A drive's sprung contact wipes along the outer face of this contact, which carries up to 0.3 A from a soldered core 1.0 mm across its insulation. Measured back from the plug's nose tip, it lies in a groove that is closed at 1.5 mm and 0.55 mm wide there, passes a plastic wall from 4.9 to 7.1 mm in a slot about 0.65 mm wide, which must hold it, and has a plastic face at 9.8 mm to back it against the plugging force; the hole for its tail is 1.30 mm wide in that face and narrows to 1.1 mm at 12.7 mm, and its solder pocket, 1.1 mm wide, runs on to 16 mm. The groove is 0.35 mm deep, like contacts follow at 2.54 mm with others between them that step aside behind the wall, it goes in from behind, and 56,000 are needed a year.

Everything lies in one straight line, so the contact is cut flat from 0.3 mm strip with no bend. A progressive die suits 56,000 a year and can leave a row on its carrier at 2.54 mm, to be pushed in as a comb. Phosphor bronze is hard enough for the barbs to bite, and gold over nickel protects the wiping face.

The blade is 0.55 mm wide. Its 0.165 mm² carries 0.3 A at 1.8 A/mm², which hardly warms it. The tip narrows over its last 0.3 mm to find the groove.

Two pairs of barbs, 0.8 mm across, sit inside the wall's slot. They slope toward the tip, so they slide in and resist being drawn back. A stop 1.5 mm wide ends at 9.8 mm against the backing face, to take the plugging force. The hole in the face is 1.30 mm wide, so the stop catches 0.10 mm a side, and still 0.05 mm on the worse side if the tail lies over in its 1.1 mm pocket. Over the strip's 0.3 mm that makes 0.06 mm² in all, on which even 2 N presses at 33 MPa, about a third of what glass-filled PBT bears. The stop is no wider because the contacts that step aside go in afterwards, and their barbs, 0.8 mm across too, must pass the 1.04 mm between neighbouring stops. Behind the stop, a 1.0 mm tail fills the pocket and gives the core a flat bed for solder.

CAD program (build123d, mm):

```python
"""Ribbon contact."""

from build123d import *

RIBBON_NOSE_L = 4.5
RIBBON_T = 0.4
FLAP_END = -9.8
CONTACT_PITCH = 1.27
CONTACT_T = 0.3
CONTACT_W = 0.55
CONTACT_TIP = -1.5
BARB_W = 0.8
TAIL_W = 1.0
TAIL_END = -16
TAIL_STOP = (1.5, 0.5)
CRANK, CRANK_Z, CRANK_R = 1.3, -7.6, 0.6  # every second contact steps up at 45 degrees
INNER = (0, TAIL_END)


def contact_edge(tier):
    """Half of a contact's outline, (across, along), from its solder tail past its stop and two barbs to its pointed tip."""
    half, front, stop = CONTACT_W / 2, -RIBBON_NOSE_L - RIBBON_T, FLAP_END + TAIL_STOP[1]
    barbs = [p for z in (front - 1.9, front - 1.1) for p in ((half, z), (BARB_W / 2, z + 0.1), (half, z + 0.6))]
    return [(TAIL_W / 2, tier[1]), (TAIL_W / 2, FLAP_END), (TAIL_STOP[0] / 2, FLAP_END), (TAIL_STOP[0] / 2, stop), (half, stop),
            *barbs, (half, CONTACT_TIP - 0.3), (half - 0.1, CONTACT_TIP)]


tier = INNER

rise, middle, edge = tier[0], CONTACT_T / 2, contact_edge(tier)
with BuildPart() as strip:
    with BuildSketch(Plane.YZ):
        with BuildLine():
            if rise:
                FilletPolyline((middle, 0), (middle, CRANK_Z), (middle + rise, CRANK_Z - rise), (middle + rise, TAIL_END), radius=CRANK_R + middle)
            else:
                Line((middle, 0), (middle, TAIL_END))
        trace(line_width=CONTACT_T)
    extrude(amount=CONTACT_PITCH, both=True)
    with BuildSketch(Plane.XZ):
        Polygon(edge + [(-x, z) for x, z in edge[::-1]], align=None)
    extrude(amount=2 * CRANK, both=True, mode=Mode.INTERSECT)

result = strip.part
```
